One side of a delivery robot's cabinet needs an outer skin that frames the cargo door. Heights run from the top of the cover below and lengths from the cabinet's middle: the hood's rim is at 720 mm, the end panels begin 350 mm to front and rear, and the door fills 26.9 to 695.4 mm in height, from 300 mm before to 313 mm behind the middle, flush with the skin. The corner posts' side faces lie 2 mm inside the finished surface and their end faces 347 mm from the middle, with M5 slot nuts in the end faces 17 mm inside the surface at heights of 50, 360 and 675 mm. Trolleys bump it, staff wipe it and brush past its edges, and 200 are built a year.

No screw should show on the side, so the sheet wraps round both corner posts and is screwed to their end faces, which the end panels then cover. Each return is 30 mm deep and has three 5.5 mm holes.

I cut the skin in one piece with its opening, since a frame joined from strips would have seams and an uneven gap. The opening is 619 x 674.5 mm, which leaves 3 mm round the door. The remaining borders are 46 mm at the front, 33 mm at the rear, 22 mm below and 21 mm above; the narrow ones need care in handling until the skin is screwed on.

Aluminium 5052 of 1.9 mm is light, folds well and clears the posts' side faces by 0.1 mm, while the returns lie flat on their end faces. Its cut edges are broken by 0.3 mm, because hands meet them at the door, and it is powder coated.

The model, in CadQuery:

```python
"""Door skin. Its lower edge lies at z = 0, 1.5 mm above the top of the cover below; y runs rearward from the cabinet's middle.
The heights among the constants count from the ground, 340 mm below the top of that cover."""

import cadquery as cq

BODY_W = 560
BAND_Z = 210
BAND_H = 130
SKIN_Z, SKIN_H = 341.5, 717.5
DECK_Z = BAND_Z + BAND_H
DECK_T = 6.35
DECK_TOP = DECK_Z + DECK_T
PROFILE = 30
POST_X = 263
POST_Y = 332
POST_L = 710
ROOF_Z = DECK_TOP + POST_L
SKIN_T, SKIN_R, SKIN_RETURN, SKIN_SCREW_Z = 1.9, 2, 30, (390, 700, 1015)
DOOR_FREE = -300
DOOR_HEEL = 313
DOOR_GAP = 3
PIVOT_COLLAR = 19.5
DOOR_BUSH_FLANGE = 1
DOOR_Z = DECK_TOP + PIVOT_COLLAR + DOOR_BUSH_FLANGE
DOOR_TOP = ROOF_Z - PIVOT_COLLAR - DOOR_BUSH_FLANGE - 0.5
EDGE_BREAK = 0.3  # on the cut edges that a hand meets
CLEAR = {3: 3.4, 4: 4.5, 5: 5.5, 6: 6.6, 8: 9, 12: 12.5}

SKIN_Y = POST_Y + PROFILE / 2 + SKIN_T


def along_sheet(edge):
    """True for edges that do not just cross the sheet's thickness."""
    return abs(edge.Length() - SKIN_T) > 0.001


def make_side_skin(edge=EDGE_BREAK):
    """The outer face lies at x = 0."""
    corner = cq.Workplane("XY", origin=(-SKIN_RETURN, 0, 0))
    inside = (
        corner.box(SKIN_RETURN - SKIN_T, 2 * (SKIN_Y - SKIN_T), SKIN_H, centered=(False, True, False))
        .edges("|Z and >X")
        .fillet(SKIN_R)
    )
    holes = (
        cq.Workplane("XZ", origin=(POST_X - BODY_W / 2, SKIN_Y, 0))
        .pushPoints([(0, z - SKIN_Z) for z in SKIN_SCREW_Z])
        .circle(CLEAR[5] / 2)
        .extrude(2 * SKIN_Y)
    )
    return (
        corner.box(SKIN_RETURN, 2 * SKIN_Y, SKIN_H, centered=(False, True, False))
        .edges("|Z and >X")
        .fillet(SKIN_R + SKIN_T)
        .cut(inside)
        .faces("<Z or >Z or <X")
        .edges()
        .filter(along_sheet)
        .chamfer(edge)
        .cut(holes)
    )


door_w = DOOR_HEEL - DOOR_FREE + 2 * DOOR_GAP
door_h = DOOR_TOP - DOOR_Z + 2 * DOOR_GAP
door_y = (DOOR_FREE + DOOR_HEEL) / 2
door_z = (DOOR_Z + DOOR_TOP) / 2 - SKIN_Z

opening = (
    cq.Workplane("YZ", origin=(0, door_y, door_z))
    .rect(door_w, door_h)
    .extrude(-SKIN_T)
    .edges("|X")
    .fillet(3)
)

# the opening's rims, on both faces of the sheet
rims = cq.selectors.BoxSelector(
    (-SKIN_T - 1, door_y - door_w / 2 - 1, door_z - door_h / 2 - 1),
    (1, door_y + door_w / 2 + 1, door_z + door_h / 2 + 1),
)

result = (
    make_side_skin()
    .cut(opening)
    .edges(rims)
    .filter(along_sheet)
    .chamfer(EDGE_BREAK)
)
```
